- Keeps a fighting robot's spinning bar from turning while the robot is carried and switched on; pulled out by hand before a fight.
- Datum: floor of a hole in the bar's end, 3 mm across and 3 mm deep, 16.2 mm from the spin axis. Distances run outward.
- The wall beside the bar stands from 7 to 12 mm at its top and to 13.8 mm at the height of a 2.8 mm hole in line.
- The wall's top edge is level, 3.6 mm above the hole's axis. From 0.5 mm ahead of that axis it rises as part of a 35 mm disc.
- The hand must stay outside the wall.
- The motor may start by mistake: 0.05 N m.
- It must not fall out when the robot is tilted or carried.
- 5 a year, easy to see.

A mistaken start puts 0.05 / 0.0162 = 3.1 N on the pin. Across the 4 mm gap and half the hole's depth that is 17 N mm, or at most 18 MPa on a 2 mm square section, loaded across its corners, which printed ABS holds. It is printed lying flat, so the layers run along the pin, and in orange.

The square pin's corners grip lightly in the 2.8 mm hole. A spring arm, printed with it, passes 0.25 mm over the wall and hooks 0.6 mm down behind its inner face. The hook's 55° holding face lets a firm pull lift it out, and its 30° nose rides up on the way in.

The arm is 1.2 mm wide, not the pin's 2 mm, because a full-width arm would meet the rising disc. An 8 mm tab with a 4 mm hole starts 4 mm outside the wall.

CAD program (OpenSCAD, mm):

```openscad
// Weapon lock.

$fn = 96;

AXLE_Z = 25;
BAR_ANGLE = 32;
TOP_Z = 35;
INNER_Y = 32;
GAP = 0.25;
SNUG = 0.15;  // the hook's holding face starts this far short of the wall's inner face
LEAD_IN = 0.3;
BAR_END = 28;
LOCK_AT = [16, -2.5];
LOCK_PIN = 2;
LOCK_DEPTH = 3;
LOCK_L = 18;
LOCK_TAB = 8;
LOCK_REACH = LOCK_DEPTH + INNER_Y - BAR_END;
CATCH_W = 1.2;
CATCH_T = 1;
CATCH_BARB = 0.6;
CATCH_LEAD = 30;
CATCH_HOLD = 55;
eps = 0.01;

// The height of the lock's hole in the bar, at the pin's axis
lock_z = AXLE_Z + LOCK_AT[0] * sin(BAR_ANGLE) + LOCK_AT[1] * cos(BAR_ANGLE);

// Where the underside of the lock's spring arm meets its tab
under = TOP_Z + GAP - lock_z;
drop = GAP + CATCH_BARB;
heel = LOCK_REACH - SNUG;
barb = heel - drop / tan(CATCH_HOLD);
nose = barb - drop / tan(CATCH_LEAD);

module outline() {
    polygon([
        [0, -LOCK_PIN / 2 + LEAD_IN],
        [LEAD_IN, -LOCK_PIN / 2],
        [LOCK_L + LOCK_PIN, -LOCK_PIN / 2],
        [LOCK_L + LOCK_PIN, LOCK_PIN / 2],
        [LEAD_IN, LOCK_PIN / 2],
        [0, LOCK_PIN / 2 - LEAD_IN]
    ]);
    translate([LOCK_L + LOCK_TAB / 2, (LOCK_TAB - LOCK_PIN) / 2])
        difference() {
            offset(r = 2) square(LOCK_TAB - 2 * 2, center = true);
            circle(r = LOCK_TAB / 4);
        }
}

module catch() {
    polygon([
        [nose, under],
        [barb, under - drop],
        [heel, under],
        [LOCK_L + eps, under],
        [LOCK_L + eps, under + CATCH_T],
        [nose, under + CATCH_T]
    ]);
}

rotate([90, 0, 90]) {
    linear_extrude(LOCK_PIN, center = true) outline();
    // The arm is narrower than the pin, to clear the upright's disc
    translate([0, 0, LOCK_PIN / 2 - CATCH_W])
        linear_extrude(CATCH_W) catch();
}
```
